- Job: standing axle of a track's idler pulley, carried by a sliding block at each end.
- Datum: the axle's middle.
- Two ball bearings, 8 bore, centred 12.5 to either side. They must slide on by hand.
- Blocks: 8 mm bores from 16.1 out to 34, closed beyond.
- Guide screws, M4 with 7 mm heads, cross the axle 29.5 to either side, along the direction of travel. They tie the blocks to the axle. At the forward end of travel the axle must stop on their heads, whose undersides then stand 2.5 ahead of its centre line.
- Load: a spring pushes on each block in line with its guide screw, with 89 N, and 190 N when fully pushed back.
- Damp dust. 300 a year.

Bearings and blocks set the diameter, so the axle is turned to 7.98 and everything slides on by hand. 303 stainless cuts cleanly and doesn't rust into the bearings between hires.

It is strong enough. A 190 N spring acts 17 mm outside its bearing, which gives 3230 N mm. On a section of 49.9 mm³ that is 65 MPa.

The length is 67, so each end stops 0.5 short of the closed bore. A 4.3 hole crosses the axle at each guide screw. In front of it a flat, 2.5 from the centre line, runs 8 mm out to the end. The screw's head lands square on this flat and ends the forward travel, where a round surface would let it bear on two points. The same screws stop the axle from turning or sliding, so it needs no shoulders, threads or circlips.

CAD program (FreeCAD, mm):

```python
"""Idler axle."""

import FreeCAD as App
import Part
from FreeCAD import Vector

SIDES = (-1, 1)
PLATE_T = 2  # plates and brackets
LEAD_IN = 0.4
HULL_SIDE = 90  # inner face of a side wall
WALL_Y = HULL_SIDE + PLATE_T
F608 = (8, 22, 7, 12.5)
PLATE_Y = 133
STANDOFF_L = PLATE_Y - WALL_Y
AXLE_D = F608[0] - 0.02  # the standing axles of idlers and road wheels: bearings and blocks slide on by hand
AXLE_END, AXLE_FLAT_L = 11, 8  # the guide screws pass through the axle's ends, and so tie both blocks to it
GUIDE_OFF = 7
GUIDE_D = 4.3
GUIDE_SEAT = 2.5
AXLE_HALF = STANDOFF_L / 2 + PLATE_T + AXLE_END
AXLE_HOLES = [side * (AXLE_HALF - AXLE_END + GUIDE_OFF) for side in SIDES]

axle = Part.makeCylinder(AXLE_D / 2, 2 * AXLE_HALF, Vector(0, 0, -AXLE_HALF))
axle = axle.makeChamfer(LEAD_IN, [e for e in axle.Edges if isinstance(e.Curve, Part.Circle)])
for z in AXLE_HOLES:
    # flats for the guide screws' heads
    flat = Part.makeBox(F608[0], F608[0], AXLE_FLAT_L, Vector(GUIDE_SEAT, -F608[0] / 2, z - AXLE_FLAT_L / 2))
    hole = Part.makeCylinder(GUIDE_D / 2, 2 * AXLE_D, Vector(-AXLE_D, 0, z), Vector(1, 0, 0))
    axle = axle.cut(flat).cut(hole)

result = axle
Part.show(result)
```
